- Job: guide one side of a 23 kg battery cartridge as it slides into a rack case, and carry the catch that holds it.
- Datum, in mm: x from the case's centre plane, y back from its front, z from mid-height of the case.
- Case wall: inner face at x 214.5.
- Cartridge: side face at x 201 when centred, 74.5 high; it wants 1 of play. It arrives by hand, not quite straight.
- Ends: door jamb up to y 5.5, the front bezel's snap hook, which lies along the wall at mid-height, up to y 29, flange of the rear bulkhead from y 578.
- Catch: a spring strip 10 wide, whose back seats at x 208.5, held by two M3 screws at y 94 and 106, z 0. Forward of y 88 it swings outward by several millimetres and needs 18 of height.
- Load: the case may stand on its side, with the full cartridge, 226 N, lying on this piece.
- Needed: 16,000 a year, half for each side of the case.

A flat strip on the wall would have to be 12.5 mm thick to reach the cartridge. A channel in 1.2 mm steel does it with two edges, 40 mm apart, at x 202. Those edges also carry the cartridge when the case lies on its side, and the space between them takes the catch.

The web lies flat on the wall, where spot-welding electrodes can reach it. The channel runs from y 34 to 576, clear of jamb, hook and bulkhead. At the front both edges are cut back 3 mm over 12 mm, as a lead-in for a crooked cartridge.

The catch needs a seat 4.8 mm above the web. I emboss it, 24 x 12 mm on top, which saves a bracket. Its hollow back leaves room for clinch nuts in the two 4.2 mm holes.

The piece is symmetrical about z 0, so turned over it serves the other side, and one blanking tool makes all 16,000. It is embossed, blanked and then bent on the brake.

CAD program (FreeCAD, mm):

```python
"""Guide rail. A channel on the right wall, whose edges guide the cartridge, also when the pack stands on its side. Turned over, it is the left one."""

import FreeCAD as App
import Part
from FreeCAD import Vector

HALF = 216
PAN_T, T = 1.5, 1.2  # sheet of the case wall, and of this rail
INSIDE = HALF - PAN_T
GUIDE_X = 202
GUIDE_H = 40
GUIDE_Y = 34
BULKHEAD_Y, FLANGE = 592, 15  # front of the rear bulkhead, and length of its flange
CATCH_T = 0.8
CATCH_X = 207.7
CATCH_ROOT = 88
CATCH_SCREW_YS = (94, 106)


def bar(width, height, r):
    """A bar along the rail, from the guiding edges towards the wall, with its two edges at the wall rounded."""
    box = Part.makeBox(
        width, BULKHEAD_Y - FLANGE - 1 - GUIDE_Y, height, Vector(GUIDE_X, GUIDE_Y, -height / 2)
    )
    edges = [
        e for e in box.Edges
        if e.BoundBox.YLength > 1 and e.CenterOfMass.x > GUIDE_X + width / 2
    ]
    return box.makeFillet(r, edges)


# channel, bent with inside radius T
width = INSIDE - GUIDE_X
rail = bar(width, GUIDE_H, 2 * T).cut(bar(width - T, GUIDE_H - 2 * T, T))

# lead-in
z = -GUIDE_H / 2
lead_in = Part.Face(Part.makePolygon([
    Vector(GUIDE_X, GUIDE_Y, z),
    Vector(GUIDE_X + 3, GUIDE_Y, z),
    Vector(GUIDE_X, GUIDE_Y + 12, z),
    Vector(GUIDE_X, GUIDE_Y, z),
])).extrude(Vector(0, 0, GUIDE_H))
rail = rail.cut(lead_in)

# seat of the catch, with a straight foot as deep as the sheet
l, w, r = 24, 12, 2
h = INSIDE - T - CATCH_X - CATCH_T
seat = Part.makeBox(
    h + T, l + 2 * h, w + 2 * h,
    Vector(INSIDE - T - h, CATCH_ROOT + 12 - l / 2 - h, -w / 2 - h),
)
corners = [e for e in seat.Edges if abs(e.tangentAt(e.FirstParameter).x) > 0.9]
seat = seat.makeFillet(r + h, corners)
top = min(seat.Faces, key=lambda f: f.CenterOfMass.x)
seat = seat.makeChamfer(h, top.Edges)
rail = rail.fuse(seat).cut(seat.translated(Vector(T, 0, 0)))

# clinch nut M3
for y in CATCH_SCREW_YS:
    rail = rail.cut(Part.makeCylinder(2.1, INSIDE - CATCH_X, Vector(CATCH_X, y, 0), Vector(1, 0, 0)))

result = rail.removeSplitter()
Part.show(result)
```
